Design the opaque sheath of a stretchable light guide that reads pressure inside an air-driven rubber finger. From the finger's root face, Z runs to the tip and Y to the palm. The clear core, poured into the sheath, is 1 mm square. Its two legs run at X = ±5.6, Y = 0.5 from Z = 8 to 55.9 and join in a half circle. Toward the root it widens to 2 mm square at Z = 4.2, centred on X = ±6.1, Y = 1, where it meets a 3 mm LED and a 3 mm photodiode, pushed in from Z = 0. A rigid holder beds the legs in 3 mm grooves and the first 8 mm in 4 mm grooves; a 2.8 mm fork steadies the loop, its floor at Z = 64.3. The finger curls to 130° about a strip at Y = 6. The workshop can't fold moulded rubber, and makes ten a year.

At full curl the core's line stretches by 2.27 × 5.5 = 12.5 mm over the 35 mm that bends, or 36%, so the sheath has to be rubber. Coloured silicone is cast in an open printed trough, directly as a flat U, so nothing needs folding.

The whole channel opens toward the back of the finger. The core is poured in from there, and a lid of the same silicone closes it. The legs are 3 mm square, with 1 mm of rubber under the core and on either side. Above the core the opening steps out to 1.8 mm. This leaves 0.4 mm ledges for the lid to fuse to, between 0.6 mm rims.

The ends grow to 4 mm square to hold the lenses. Their seats are 2.8 mm across and 4.2 mm deep, so the rubber grips a 3 mm lens by stretching. The seats' sides run straight up to the lid, which lets the rib that forms them lift out. The loop ends at Z = 63, 1.3 mm short of the fork's floor, so the floor doesn't press it. The fork's prongs only pinch the 3 mm loop by 0.2 mm, which steadies it.

The part in CadQuery (millimetres):

```python
"""Short middle cladding."""

import cadquery as cq

ROOT_L = 20  # what doesn't bend
RING_PITCH = 2.5
RINGS = 14  # slits of the sleeve
GUIDE_W, CORE_W, LID_T = 3, 1, 1
RIM_W = 0.6  # the channel's rims stand beside the lid
LANE = (5.6, 0.5)  # x and y of the right leg
END_W, END_L, END_CHAMFER = 4, 8, 1.2
END = (LANE[0] + (END_W - GUIDE_W) / 2, LANE[1] + (END_W - GUIDE_W) / 2)  # it stands out from the leg
FUNNEL_W = END_W - 2 * LID_T  # the core widens to this at the lens
LENS_L = 4.2
LENS_SEAT_D = END_W - 2 * RIM_W  # stretched over the lens
LOOP_END = 8  # how far the loop reaches into the tip

turn_z = ROOT_L + RINGS * RING_PITCH + LOOP_END - LANE[0] - GUIDE_W / 2

# Sections of the leg and of its thick end; the lid faces -Y
leg_section = (
    cq.Sketch()
    .rect(GUIDE_W, GUIDE_W)
    .rect(CORE_W, CORE_W, mode="s")
    .push([(0, -(GUIDE_W - LID_T) / 2)])
    .rect(GUIDE_W - 2 * RIM_W, LID_T, mode="s")
    .reset()
)
end_section = (
    cq.Sketch()
    .rect(END_W, END_W)
    .vertices(">X and >Y")
    .chamfer(END_CHAMFER)
    .reset()
    .push([(0, -(END_W - LID_T) / 2)])
    .rect(END_W - 2 * RIM_W, LID_T, mode="s")
    .reset()
)

# The core's end, from the lens to the leg
funnel = (
    cq.Workplane("XY", origin=(*END, LENS_L))
    .rect(FUNNEL_W, FUNNEL_W)
    .workplane(offset=END_L - LENS_L)
    .center(LANE[0] - END[0], LANE[1] - END[1])
    .rect(CORE_W, CORE_W)
    .loft(ruled=True)
)

# Its sides are straight from the axis up to the lid, so that the rib which forms it lifts out
seat_h = END_W / 2 - LID_T
lens_seat = (
    cq.Workplane("XY", origin=(*END, 0))
    .circle(LENS_SEAT_D / 2)
    .extrude(LENS_L)
    .moveTo(0, -seat_h / 2)
    .rect(LENS_SEAT_D, seat_h)
    .extrude(LENS_L)
)

thick_end = (
    cq.Workplane("XY", origin=(*END, 0))
    .placeSketch(end_section)
    .extrude(END_L)
    .cut(funnel)
    .cut(lens_seat)
)

leg = (
    cq.Workplane("XY", origin=(*LANE, END_L))
    .placeSketch(leg_section)
    .extrude(turn_z - END_L)
    .union(thick_end)
)

loop = (
    cq.Workplane("XY", origin=(*LANE, turn_z))
    .placeSketch(leg_section)
    .revolve(180, (-LANE[0], 0, 0), (-LANE[0], -1, 0))
)

result = leg.union(loop).union(leg.mirror("YZ"))
```
